To let a servo motor sense its angle, this part carries a disc magnet, 8 mm across and 2.5 mm thick, on the rear end of the steel shaft and turns with it at up to 3000 rpm in both directions. From the shaft's end face, which is 16 mm across, a centring bore of 8.00 mm goes 3.5 mm deep with an M6 thread beyond it, down to 14 mm from the face; the sensor's board faces the shaft 13 mm away and wants about 2.5 mm between its surface and the magnet. The part turns inside a fixed 20 mm hole, the steel must stay well away from the magnet, and 10,000 are made a year.

The holder must not carry flux, or it would short the magnet's field into the shaft. Brass C360 is non-magnetic and turns quickly from bar.

The head is 10.5 mm high, which leaves 2.5 mm to the board and puts the magnet's back 8 mm from the steel. At 14 mm across it clears the fixed hole by 3 mm all round. The magnet is glued in a pocket of 8.05 mm, flush with the end.

A thread centres poorly, so a 7.97 mm pilot, 3 mm long, does that in the shaft's bore. The M6 stud only pulls the head down on the end face. A relief between pilot and thread lets the tool run out. Two flats 12 mm apart take a spanner, and thread locker holds the stud when the motor reverses.

CAD program (build123d, mm):

```python
"""Magnet holder."""

from build123d import *

LEAD_IN = 0.5
HOLDER_D, HOLDER_HEIGHT, HOLDER_FLATS, HOLDER_FLAT_HEIGHT = 14, 10.5, 12, 5
HOLDER_PILOT, HOLDER_PILOT_LENGTH, HOLDER_PLAY, HOLDER_STUD, HOLDER_STUD_LENGTH = 8, 3, 0.03, 6, 12
HOLDER_RELIEF = (4.6, 2)
SENSE_MAGNET, GLUE_PLAY = (8, 2.5), 0.05


def section(*points):
    """A half section (r, z) to revolve; a third number rounds that corner."""
    with BuildSketch(Plane.XZ) as half:
        Polygon(*[p[:2] for p in points], align=None)
        for r, z, radius in [p for p in points if len(p) == 3]:
            fillet(half.vertices().sort_by_distance((r, z, 0))[0], radius)
    return half.sketch


HOLDER_PILOT_R = (HOLDER_PILOT - HOLDER_PLAY) / 2
HOLDER_PROFILE = [(HOLDER_STUD / 2 - 0.7, -HOLDER_STUD_LENGTH), (HOLDER_STUD / 2, 0.7 - HOLDER_STUD_LENGTH), (HOLDER_STUD / 2, -HOLDER_PILOT_LENGTH),
                  (HOLDER_PILOT_R - 0.3, -HOLDER_PILOT_LENGTH), (HOLDER_PILOT_R, 0.3 - HOLDER_PILOT_LENGTH), (HOLDER_PILOT_R, 0), (HOLDER_D / 2, 0),
                  (HOLDER_D / 2, HOLDER_HEIGHT - LEAD_IN), (HOLDER_D / 2 - LEAD_IN, HOLDER_HEIGHT)]
MAGNET_POCKET = [((SENSE_MAGNET[0] + GLUE_PLAY) / 2 + 0.3, HOLDER_HEIGHT), ((SENSE_MAGNET[0] + GLUE_PLAY) / 2, HOLDER_HEIGHT - 0.3),
                 ((SENSE_MAGNET[0] + GLUE_PLAY) / 2, HOLDER_HEIGHT - SENSE_MAGNET[1])]

floor, end = HOLDER_RELIEF[0] / 2, -HOLDER_PILOT_LENGTH
with BuildPart() as holder:
    revolve(section((0, -HOLDER_STUD_LENGTH), *HOLDER_PROFILE, *MAGNET_POCKET, (0, MAGNET_POCKET[-1][1])), Axis.Z)
    revolve(section((floor, end), (HOLDER_D, end), (HOLDER_D, end - HOLDER_RELIEF[1]), (floor, end - HOLDER_RELIEF[1])), Axis.Z, mode=Mode.SUBTRACT)
    with BuildSketch(Plane.XY.offset(HOLDER_HEIGHT)):  # flats for a spanner
        with GridLocations(HOLDER_FLATS + HOLDER_D, 0, 2, 1):
            Rectangle(HOLDER_D, HOLDER_D)
    extrude(amount=-HOLDER_FLAT_HEIGHT, mode=Mode.SUBTRACT)

result = holder.part
```
